The outermost sheet of a combat robot's rear wall takes the scrapes and keeps the softer layer beneath in place. It covers a wall 609.7 wide, from 100 below axle height to 97.85 above, and lands on boss ends 11.9 across; from the wall's middle at axle height, M6 screws enter bosses at (±180, −76.8) and (±280.8, 41), and M6 deck bolts, up to 1 mm off line, pass at (±180, 76.8). A hex key must reach a switch at (−96, 33), 20 mm collars show at (20, 43) and (−40, −12), a 46 mm aerial at (190, 13), and hands grip the deck through recesses 60 wide and 15 deep at the top edge, centred at ±95. An opponent may drag at one screw with 1,000 N; one skin is made a year.

A sheet that is scraped in every bout should be quick to replace, so it is flat, laser-cut and held by screws alone. I use 2 mm 6061, painted black. If one M6 screw takes the whole 1,000 N, the hole's edge is pressed with 1,000 / (6 × 2) = 83 MPa, which 6061-T6 stands.

The four skin screws get 7 mm holes, with 0.5 all round for the scatter of the bosses. The two deck bolts get 8, since they may sit 1 mm off line. Both sizes leave a ring of the 11.9 boss end for the skin to land on.

The key gets a 12 mm hole, the collars 22 and the aerial 48. The switch's own screws get no holes, so the skin covers them. The hand recesses are open notches with 6 mm corners.

The part in build123d (millimetres):

```python
"""Rear skin."""

from build123d import *

SIDES = (1, -1)
TYRE_D = 254
AXLE_Z = TYRE_D / 2
TUBE = 25.4
FRAME_W = 587
FRAME_H = 179
FRAME_TOP = AXLE_Z + FRAME_H / 2
RAIL_X = (FRAME_W - TUBE) / 2
RAIL_RISE = (FRAME_H - TUBE) / 2
INNER, MIDDLE, SKIN = 3, 6.35, 2
WALL = INNER + MIDDLE + SKIN
BODY_W = FRAME_W + 2 * WALL
BODY_H = 200
DECK_Z = FRAME_TOP + SKIN + MIDDLE
WALL_FOOT, WALL_TOP = -BODY_H / 2, DECK_Z - AXLE_Z  # from the axles' height
CORNER_R = 2
END_BOLT_X = 180
POST_BOLT_RISE = 41
SKIN_HOLE = 7  # M6 coarse, for the scatter of the welded frame
DECK_BOLT_HOLE = 8  # in sleeves and skins: a bolt finds its nut from 1 aside
GRIP_X, GRIP_W, GRIP_H, GRIP_R = 95, 60, 15, 6  # finger notches under the deck's rear edge
SWITCH_AT = (-96, 33)
KEY_HOLE = 12
PANEL_ROOM = 22
LAMP_AT = (20, 43)
CHARGE_AT = (-40, -12)
REAR_AERIAL_AT = (190, 13)
AERIAL_D = 46


def pair(wide, about=(0, 0)):
    return [(about[0] + i * wide / 2, about[1]) for i in SIDES]


def holes(d, points):
    return [(x, y, d) for x, y in points]


END_BOLTS, END_LUG_BOLTS = pair(2 * END_BOLT_X, (0, -RAIL_RISE)), pair(2 * END_BOLT_X, (0, RAIL_RISE))
POST_BOLTS = pair(2 * RAIL_X, (0, POST_BOLT_RISE))
END_SKIN_HOLES = holes(SKIN_HOLE, END_BOLTS + POST_BOLTS) + holes(DECK_BOLT_HOLE, END_LUG_BOLTS)
REAR_ROOMS = [(*SWITCH_AT, KEY_HOLE), (*REAR_AERIAL_AT, AERIAL_D + 2), *holes(PANEL_ROOM, [LAMP_AT, CHARGE_AT])]
GRIP_NOTCHES = [(s * GRIP_X, WALL_TOP, GRIP_W, 2 * GRIP_H, GRIP_R) for s in SIDES]
LOW_H, LOW_RISE = WALL_TOP - WALL_FOOT, (WALL_TOP + WALL_FOOT) / 2  # the walls that end under the deck
wide = BODY_W
high = LOW_H
thick = SKIN
drillings = END_SKIN_HOLES + REAR_ROOMS
windows = GRIP_NOTCHES
middle = (0, LOW_RISE)
corner = CORNER_R

with BuildPart() as plate:
    with BuildSketch():
        with Locations(middle):
            RectangleRounded(wide, high, corner) if corner else Rectangle(wide, high)
        for x, y, *size in windows:
            with Locations((x, y)):
                RectangleRounded(*size, mode=Mode.SUBTRACT)
    extrude(amount=thick)
    for x, y, d in drillings:
        with Locations((x, y, thick)):
            Hole(d / 2, thick)

result = plate.part
```
